We need the rocker with which a car's fan is turned up and down. Its middle is the origin, x runs along it, and z counts from the housing's face.

- Bearings: half bores of 3.3 mm diameter in the housing, axis along y at z 2.2, from y 5.8 to 7.0 on both sides. A surround closes them from above and leaves 3.15 mm of height.
- Opening in the surround: 58 × 11.6 mm, front face at z 7.5.
- Under each end a spring-loaded slider has its top edges at z 2.2. Press it over x ±21, on its long walls at y ±2.7 to ±3.6. It must go down 1.5 to 1.9 mm, nearly straight.
- Sliders push back with about 1.4 N at rest and 3.5 N at most.

A symbol at each end is lit through the slider. A brief push of 100 N anywhere must do no harm; the housing's face may take it. Quantity: 300,000 a year.

The symbols have to glow, so the rocker is moulded in translucent PC, painted, and lasered. It is a hollow cap of 56.4 × 11 mm, with a 1.8 mm top and 1.1 mm skirts.

Two 3 mm stubs form the pivots. The skirt ends at their axis, 2.2 mm over the housing, so the rocker stops after asin(2.2 / 28.2) = 4.5 degrees. The sliders then go down about 1.7 mm.

The ribs that press them also end level with the axis. Their tips therefore move sideways by less than 0.1 mm. As the cap leans, its top moves out by 0.5 mm, within the 0.8 mm free at each end.

A cross web between the pivots ends 0.15 mm over the housing. Under 100 N in the middle it lands and takes most of the push off the stubs, at no more than 100 / (1.4 × 10.3) = 7 MPa.

CAD program (FreeCAD, mm):

```python
"""Fan rocker."""

import math

import FreeCAD as App
import Part
from FreeCAD import Vector

FINE = 0.5  # degrees: draft on skirts, web and ribs
CAP_T = 1.8
SKIRT = 1.1
CROWN_R = 80
ROCKER_X, ROCKER_Y, ROCKER_H, PIVOT_Z, PIVOT_R, PUSH_X, PUSH_T = 28.2, 5.5, 9, 2.2, 1.5, 21, 1.2
CRADLE_Y = 7
CRADLE_R = PIVOT_R + 0.15
ROCKER_WELL = (14.2, 7.2)
CORNER_R = 0.9


def block(x, y, start, end, draft_x=FINE, draft_y=FINE):
    """A block centred on Z, x by y at height start, narrowing towards height end."""
    h = abs(end - start)
    x2 = x / 2 - h * math.tan(math.radians(draft_x))
    y2 = y / 2 - h * math.tan(math.radians(draft_y))
    wedge = Part.makeWedge(-x / 2, 0, -y / 2, -y2, -x2, x / 2, h, y / 2, y2, x2)
    wedge.rotate(Vector(0, 0, 0), Vector(1, 0, 0), 90 if end > start else -90)
    wedge.translate(Vector(0, 0, start))
    return wedge


# A crowned cap over a plan, hollow from below
top = ROCKER_H + 1
corner_x, corner_y = ROCKER_X - CORNER_R, ROCKER_Y - CORNER_R
corner_top_r = CORNER_R - (top - PIVOT_Z) * math.tan(math.radians(FINE))
corners = []
for turn, sx, sy in ((0, 1, 1), (90, -1, 1), (180, -1, -1), (270, 1, -1)):
    corner = Part.makeCone(
        CORNER_R, corner_top_r, top - PIVOT_Z, Vector(0, 0, 0), Vector(0, 0, 1), 90
    )
    corner.rotate(Vector(0, 0, 0), Vector(0, 0, 1), turn)
    corner.translate(Vector(sx * corner_x, sy * corner_y, PIVOT_Z))
    corners.append(corner)
part = block(2 * ROCKER_X, 2 * corner_y, PIVOT_Z, top, draft_y=0)
part = part.multiFuse(
    [block(2 * corner_x, 2 * ROCKER_Y, PIVOT_Z, top, draft_x=0)] + corners
).removeSplitter()

crown = Part.makeCylinder(CROWN_R, 80, Vector(0, 0, -40))
crown.rotate(Vector(0, 0, 0), Vector(0, 1, 0), 90)
crown.translate(Vector(0, 0, ROCKER_H - CROWN_R))
part = part.common(crown).removeSplitter()
crown_face = max(part.Faces, key=lambda f: f.CenterOfMass.z)
part = part.makeFillet(0.7, crown_face.Edges)

hollow = block(2 * (ROCKER_X - SKIRT), 2 * (ROCKER_Y - SKIRT), PIVOT_Z, ROCKER_H - CAP_T)
part = part.cut(hollow)

for side in (-1, 1):  # stub pivots
    part = part.fuse(
        Part.makeCylinder(
            PIVOT_R, 2.4, Vector(0, side * (CRADLE_Y - 1.3) - 1.2, PIVOT_Z), Vector(0, 1, 0)
        )
    )

# a cross web backs the pivots, and lands on the housing under a hard push
web = block(1.5, 2 * ROCKER_Y - 0.6, ROCKER_H - CAP_T, CRADLE_R - PIVOT_R)

# ribs press the sliders level with the pivots
rib = block(PUSH_T, 2.2, ROCKER_H - CAP_T, PIVOT_Z)
ribs = [
    rib.translated(Vector(x, y, 0))
    for x in (-PUSH_X, PUSH_X)
    for y in (-ROCKER_WELL[1] / 2, ROCKER_WELL[1] / 2)
]

result = part.fuse(web).multiFuse(ribs).removeSplitter()
Part.show(result)
```
